Inside a robot's wrist a small servo motor drives the hollow input of a strain wave reducer, and this piece joins the two. Counted from the motor's face, the 10 mm shaft ends at 28 mm, with a 3 × 3 key from 12 to 26 mm. The reducer's input begins at 16.5 mm: 32 mm outside, 19 mm bore, and six M3 threads 5 mm deep on a 25.5 mm circle in its end. The motor's pilot fills the first 3 mm. It passes 0.83 N·m at peak and turns at up to 6,000 rpm, so it must run true. The motor is pushed in last, blind. The wrist is closed and dry, and the yearly need is ten.

Because the motor goes in blind, the piece is screwed to the reducer first and the shaft then slides into it. A sliding keyed bore allows that and leaves the shaft free endwise.

A flange 6 mm thick and 34 mm across lies on the input's end, held by six M3 screws. It ends 10.5 mm from the motor's face, clear of the pilot. A spigot of 18.96 mm centres it in the 19 mm bore and reaches 14 mm in, so the shaft is held over 17.5 mm.

The keyway leaves 3 mm of wall in the spigot. The key's load is light: 0.83 N·m at 5 mm radius is 166 N.

It is turned from C45. Spigot and bore are cut in one chucking, because any offset between them would shake the reducer's input at 6,000 rpm. The keyway is broached right through.

The model, in FreeCAD:

```python
"""J6 coupling. Takes a motor's keyed shaft into a strain wave unit's hollow input.

z = 0 is the end of the reducer's input, 16.5 mm from the motor's face; z runs into the input, away from the motor.
"""

import math
import FreeCAD as App
import Part
from FreeCAD import Vector

CLEAR = {3: 3.4}
SLIP = 0.04
LEAD = 0.5  # lead-in chamfer


def ring(pcd, count, start=0):
    """Spots evenly round a circle."""
    return around(pcd, [start + 360 * k / count for k in range(count)])


def around(pcd, angles):
    return [(pcd / 2 * math.cos(math.radians(a)), pcd / 2 * math.sin(math.radians(a))) for a in angles]


SMALL = dict(shaft=10, stub=28, key=(3, 3, 1.8, 14))
J6_UNIT = dict(bore=19, in_d=32, in_bolts=ring(25.5, 6))
COUPLING_T = 6


def drill(spots, d, depth):
    """Holes down from z = 0."""
    return [Part.makeCylinder(d / 2, depth, Vector(x, y, -depth)) for x, y in spots]


def turn(profile):
    """Revolves (diameter, z) or (diameter, z, chamfer) corners about z."""
    corners = [Vector(p[0] / 2, 0, p[1]) for p in profile]
    points = []
    for k, (p, here) in enumerate(zip(profile, corners)):
        beside = (corners[k - 1], corners[(k + 1) % len(corners)])
        points += [here + (other - here).normalize() * p[2] for other in beside] if len(p) > 2 else [here]
    section = Part.Face(Part.makePolygon(points + [points[0]]))
    return section.revolve(Vector(0, 0, 0), Vector(0, 0, 1), 360)


def block(x, y, z):
    return Part.makeBox(x[1] - x[0], y[1] - y[0], z[1] - z[0], Vector(x[0], y[0], z[0]))


def keyway(shaft, key, z):
    """A hub's keyway to DIN 6885, at +x."""
    return block((0, keyway_top(shaft, key)), (-key[0] / 2, key[0] / 2), z)


def keyway_top(shaft, key):
    return shaft / 2 - key[2] + key[1] + 0.3


def coupling_reach(m):
    return m["stub"] - 14


u = J6_UNIT
m = SMALL

coupling = turn([
    (m["shaft"], -COUPLING_T, LEAD),
    (u["in_d"] + 2, -COUPLING_T, LEAD),
    (u["in_d"] + 2, 0),
    (u["bore"] - SLIP, 0),
    (u["bore"] - SLIP, coupling_reach(m), LEAD),
    (m["shaft"], coupling_reach(m)),
])
coupling = coupling.cut(keyway(m["shaft"], m["key"], (-COUPLING_T, coupling_reach(m))))
coupling = coupling.cut(drill(u["in_bolts"], CLEAR[3], COUPLING_T))

result = coupling
Part.show(result)
```
